A rubber safety edge must be carried across the tail of a robot, so that it stops when it backs into someone. The edge is 372 mm long, with a flat foot 16 mm high that is bonded on and looks rearward.

Your part hangs under a bar 20 mm wide. Datum: the middle of the bar's underside; y rearward, z up. The bar has M4 threads at x ±55 and ±155, y 0. Two screw heads, 7 across and 4 high, stick down at x -114.6 and -35.4, y 2. The edge's lead passes up through a 12 mm cable plug at x 30, y 0.

The shell's rear wall begins at y 17 and ends at z -2; the edge has to clear it from below. A push on the edge reaches 250 N, spread over about 100 mm. Rain and road spray. We build 100 a year.

One face has to lie under the bar and another has to look rearward. That is an angle, and a stock one needs no bending: 25 × 20 × 3 in 6063-T6, sawn to the edge's 372 mm, drilled and powder coated.

The 25 mm leg lies flat under the bar. The 20 mm leg hangs at its rear, with its face at y 16, 1 mm ahead of the shell's wall. The edge's foot takes the lower 16 mm of it, so its top is at z -4 and passes 2 mm under the wall.

A push acts 12 mm down, 9 mm below the flat leg. 250 N × 9 mm on a strip 100 wide and 3 thick gives 15 MPa.

Four 4.5 mm holes take the fixing screws. Two of 9 mm clear the screw heads, so the rail lies flat. One of 12 mm takes the cable plug.

The model, in CadQuery:

```python
"""Rear rail. Its origin is the middle of its rear face's top edge, 16 mm behind the brief's datum. The brief's bar is the rear sill here, and the two screw heads under it are a radio's."""

import cadquery as cq

CLEAR = {3: 3.4, 4: 4.5, 5: 5.5, 6: 6.6, 8: 9}
FRAME_REAR, SILL = 464, (20, 15)  # a sill joins the side plates at each end
REAR_RAIL, REAR_RAIL_Y, REAR_RAIL_HALF, REAR_RAIL_SCREW_X = (25, 20, 3), 470, 186, (-155, -55, 55, 155)  # an angle under the rear sill carries the rear switch edge
REAR_LEAD_X, REAR_LEAD_HOLE_D = 30, 12  # where that edge's lead and plug pass the sill
RADIO_AT, RADIO = (-75, 456), (110, 22, 76)  # behind the rear hatch
FIXING = 0.72  # a unit's two screws lie this share of its longer side apart
SIDES = (-1, 1)


def fixings(centre, size):
    """The two screws under a bought unit."""
    dx, dy = (FIXING * size[0] / 2, 0) if size[0] >= size[1] else (0, FIXING * size[1] / 2)
    return [(centre[0] + side * dx, centre[1] + side * dy) for side in SIDES]


SILL_Y = FRAME_REAR - SILL[0] / 2
REAR_RAIL_SCREWS, REAR_LEAD = [(x, SILL_Y) for x in REAR_RAIL_SCREW_X], (REAR_LEAD_X, SILL_Y)
REAR_RAIL_HOLES = {9: fixings(RADIO_AT, RADIO), REAR_LEAD_HOLE_D: [REAR_LEAD]}  # for the heads of the radio's screws, and for the grommet

w, h, t = REAR_RAIL
local = cq.Workplane("XY", origin=(0, -REAR_RAIL_Y, 0))
rail = (
    cq.Workplane("YZ")
    .polyline([(0, 0), (-w, 0), (-w, -t), (-t, -t), (-t, -h), (0, -h)])
    .close()
    .extrude(REAR_RAIL_HALF, both=True)
)
for d, points in {CLEAR[4]: REAR_RAIL_SCREWS, **REAR_RAIL_HOLES}.items():
    rail = rail.copyWorkplane(local).pushPoints(points).hole(d, t)

result = rail
```
